Two equal bearing carriers are wanted per robot wrist. Each holds a 12 mm cross shaft; one also serves as the pivot on which the wrist bends.

From the axis that the shaft crosses:
- the housing's face is at 43 mm, with a 40 mm bore and four M4 on a 51 mm circle;
- the shaft's bearings (12 × 28 × 8) lie at 27–35 and 68–76 mm, with a 15 mm shaft between them;
- on the pivot, a 40 × 55 × 7 seal runs at 58–65 mm and a 6908 bearing (40 × 62 × 12) at 66–78 mm;
- one housing leaves a pocket of only 61 mm round the screws;
- gear teeth pass from 80 mm on.

Take 4.4 kN sideways on the pivot in the hardest stop. That makes 600 pieces a year, running in grease.

One shape serves both places, which doubles the batch to 600. It's a flanged sleeve, turned from C45 bar and ground at its seats.

The inner end is a 39.98 mm spigot, 16 mm long, that centres in the housing. The 60 mm flange is 6 mm thick and just fits the 61 mm pocket. Beyond it a 40.01 mm journal carries the seal and the pivot bearing, with a light press for the bearing's ring. It ends at 78 mm, 2 mm short of the gear teeth.

Both ends are bored for the shaft's bearings, and the 24 mm bore between leaves shoulders for their outer rings. The 41 mm between the bearings' rear faces keeps the shaft square.

The pivot load acts 23 mm from the flange: 4,400 N × 23 mm / 5,470 mm³ = 18.5 MPa. The spigot takes this load, and four M4 screws hold the flange against its face.

CAD program (CadQuery, mm):

```python
"""Cartridge. z = 0 is the spigot's inner end, 27 mm from the axis that the shaft crosses; z runs away from that axis."""

import cadquery as cq

EDGE = 0.5  # chamfer on turned edges
PRESS = 0.01  # a shaft's oversize under a gear or a bearing's inner ring
SHIM = 1  # after DIN 988, chosen at assembly in steps of 0.1

BEARING = (12, 28, 8)  # 6001, ISO 15
HOUSING = BEARING[1] - PRESS  # bore that takes a pressed outer ring
BARREL_END = 43

MOUNTING = 26  # from the mitre gear's apex to its hub's back
CARTRIDGE_D, CARTRIDGE_FLANGE, CARTRIDGE_END = 40, (60, 6), 78
CARTRIDGE_AT = MOUNTING + SHIM
OUTER_BEARING_AT = CARTRIDGE_END - 10
CARTRIDGE_SEAT = BARREL_END - CARTRIDGE_AT

# Spigot, flange and outer end
cartridge = (
    cq.Workplane("XY")
    .circle((CARTRIDGE_D - 0.02) / 2)
    .extrude(CARTRIDGE_SEAT)
    .faces(">Z")
    .workplane()
    .circle(CARTRIDGE_FLANGE[0] / 2)
    .extrude(CARTRIDGE_FLANGE[1])
    .faces(">Z")
    .workplane()
    .circle((CARTRIDGE_D + PRESS) / 2)
    .extrude(CARTRIDGE_END - BARREL_END - CARTRIDGE_FLANGE[1])
)

# Bore with a bearing seat at each end
cartridge = (
    cartridge.faces(">Z")
    .workplane()
    .cboreHole(24, HOUSING, CARTRIDGE_END - OUTER_BEARING_AT)
    .faces("<Z")
    .workplane()
    .hole(HOUSING, BEARING[2])
)

# Turned edges: both ends, the flange's rim and the bearings' shoulders
cartridge = cartridge.faces("<Z or >Z").edges().chamfer(EDGE)
cartridge = cartridge.edges("%CIRCLE").edges(cq.selectors.RadiusNthSelector(-1)).chamfer(EDGE)
cartridge = cartridge.edges("%CIRCLE").edges(cq.selectors.RadiusNthSelector(0)).chamfer(EDGE)

# Bolt holes through the flange
cartridge = cartridge.faces("<Z").workplane().polarArray(51 / 2, 45, 360, 4).hole(4.5)

result = cartridge
```
